The saucer-shaped body of a toy quadcopter shields four propellers and meets walls first. Sizes in mm from the craft's axis, z up from the floor.
- Propellers: 41.5 across, on a 72 square, blades from z 21.8 to 25.
- Frame: a plate at z 18 to rest on. From it rise a 35.4 square rib, 4.5 high; two towers, 6.5 across at the foot and 6 at the top, at x ±20.5 to z 40.2; and two fins, 1.6 thick, along y to radius 27 and z 29.
- A 30 square circuit board with plugs sits inside the rib's outline, up to the dome.
- Dome: a 50 rim that stops hard at z 40.5 and must not rattle.
- Light strip: 5 wide, 511 long, lamps 0.8 proud, facing outward all round and guarded from knocks. Its 1.8 wide lead comes in from +x at y 7.5, z 19.4.
- Width at most 190; mass at most 8.5 g painted.
- 200,000 a year.

A mass of 8.5 g for a body this size points to foam. Expanded polypropylene at 0.03 g/cm³ gives 6.7 g for 223 cm³, solid, and springs back after a bump. It is steam moulded in one piece, in a mould parted at the rim, then primed and painted.

The ducts are 45.6 mm at the belly and open upward by 1° a side, which leaves 2.1 mm at the blade tips. Outside them 11 mm of foam reaches the 170 mm rim. The strip's seat has a radius of 81.6 mm, which suits its length, and the rim overhangs the lamps by about 2 mm.

The dome's seat is at z 41, so the rim sinks 0.5 mm into the foam and stays tight. The well is 40 mm square, with a groove for each tower and slots for the fins, all flared at the belly so that the disc finds its place. The strip's lead is pressed into a 1.5 mm groove, which grips it.

CAD program (CadQuery, mm):

```python
"""Disc."""

import math
import cadquery as cq

DISC_D = 170
HEIGHT = 60
ROTOR_PITCH = 72
DRAFT = 1
PLAY = 0.2
LEAD_IN = 0.3
WIDE_LEAD_IN = 0.6
BELLY_Z = 18
BAND_R = 81.6  # seat of the LED strip, at the belly
BAND_TOP_Z = 24
BELLY_EDGE = 0.4
RIM_Z = 26.3
RIM_R = 1.4
RIM_SWEEP = 65
SHOULDER = (55, 37.3)  # radius and height half-way up the crown
CROWN_Z = 41.5
SEAT_Z = 41  # floor of the dome's seat
DUCT_D = 45.6  # at the belly; 46 at half height
DUCT_EDGE_R = 0.6
ROOM, ROOM_CORNER_R, ROOM_MOUTH = 40, 14, 1  # square well for the flight board, and its lead-in
GROOVE_Y, GROOVE_W, GROOVE_H = 7.5, 1.5, 2.2  # the strip's lead, 1.8 wide, is pressed into it
DOME_D = 50
TOWER_X = 20.5
TOWER_D = 6
KEY_R = 27
KEY_H = 11
RIB_T = 1.2


def lean(height, angle=DRAFT):
    """How far a drafted wall moves over that height."""
    return height * math.tan(math.radians(angle))


def polar(radius, angle):
    return radius * math.cos(math.radians(angle)), radius * math.sin(math.radians(angle))


def belly():
    return cq.Workplane("XY", origin=(0, 0, BELLY_Z))


def well_plan(grow, keys):
    if keys:
        width = RIB_T + 2 * (lean(KEY_H) + PLAY + grow)
        return cq.Sketch().slot(2 * (KEY_R + PLAY + grow) - width, width, 90)
    side = ROOM + 2 * grow
    return cq.Sketch().rect(side, side).vertices().fillet(ROOM_CORNER_R + grow)


def disc_well():
    """The board's room, with a groove for each tower and a slot for each fin of the frame. All are flared at the belly."""
    height = SEAT_Z - BELLY_Z
    well = belly().placeSketch(well_plan(0, False)).extrude(height, taper=DRAFT)
    well = well.union(belly().placeSketch(well_plan(ROOM_MOUTH, False)).extrude(1.5 * ROOM_MOUTH, taper=45))
    well = well.union(belly().placeSketch(well_plan(0, True)).extrude(KEY_H + 2 * PLAY, taper=DRAFT))
    well = well.union(belly().placeSketch(well_plan(ROOM_MOUTH, True)).extrude(1.5 * ROOM_MOUTH, taper=45))

    tip_r = (TOWER_D + PLAY) / 2
    root_r = tip_r + lean(height)
    bore = cq.Solid.makeCone(root_r, tip_r, height)
    mouth = cq.Solid.makeCone(root_r + WIDE_LEAD_IN, root_r - LEAD_IN, LEAD_IN + WIDE_LEAD_IN)
    for x in (TOWER_X, -TOWER_X):
        for tool in (bore, mouth):
            well = well.union(cq.Workplane(obj=tool.translate(cq.Vector(x, 0, BELLY_Z))))
    return well


def disc_ducts():
    height = HEIGHT - BELLY_Z
    duct = cq.Solid.makeCone(DUCT_D / 2, DUCT_D / 2 + lean(height), height)
    return belly().rarray(ROTOR_PITCH, ROTOR_PITCH, 2, 2).eachpoint(lambda loc: duct.moved(loc), True)


def disc_groove():
    return (
        belly()
        .center(DISC_D / 4, GROOVE_Y)
        .box(DISC_D / 2, GROOVE_W, GROOVE_H, centered=(True, True, False))
    )


seat_r = DOME_D / 2 + PLAY
rim_x, rim_z = polar(RIM_R, RIM_SWEEP)
under, over = ((DISC_D / 2 - RIM_R + rim_x, RIM_Z + side * rim_z) for side in (-1, 1))

disc = (
    cq.Workplane("XZ")
    .moveTo(seat_r, CROWN_Z)
    .lineTo(seat_r, SEAT_Z)
    .lineTo(0, SEAT_Z)
    .lineTo(0, BELLY_Z)
    .lineTo(BAND_R - BELLY_EDGE, BELLY_Z)
    .lineTo(BAND_R + lean(BELLY_EDGE), BELLY_Z + BELLY_EDGE)
    .lineTo(BAND_R + lean(BAND_TOP_Z - BELLY_Z), BAND_TOP_Z)
    .lineTo(*under)
    .threePointArc((DISC_D / 2, RIM_Z), over)
    .threePointArc(SHOULDER, (seat_r, CROWN_Z))
    .close()
    .revolve(360, (0, 0, 0), (0, 1, 0))
    .cut(disc_ducts())
)
# the ducts' edges on the crown
disc = disc.edges("%BSPLINE").fillet(DUCT_EDGE_R)
disc = disc.cut(disc_well()).cut(disc_groove())

result = disc
```
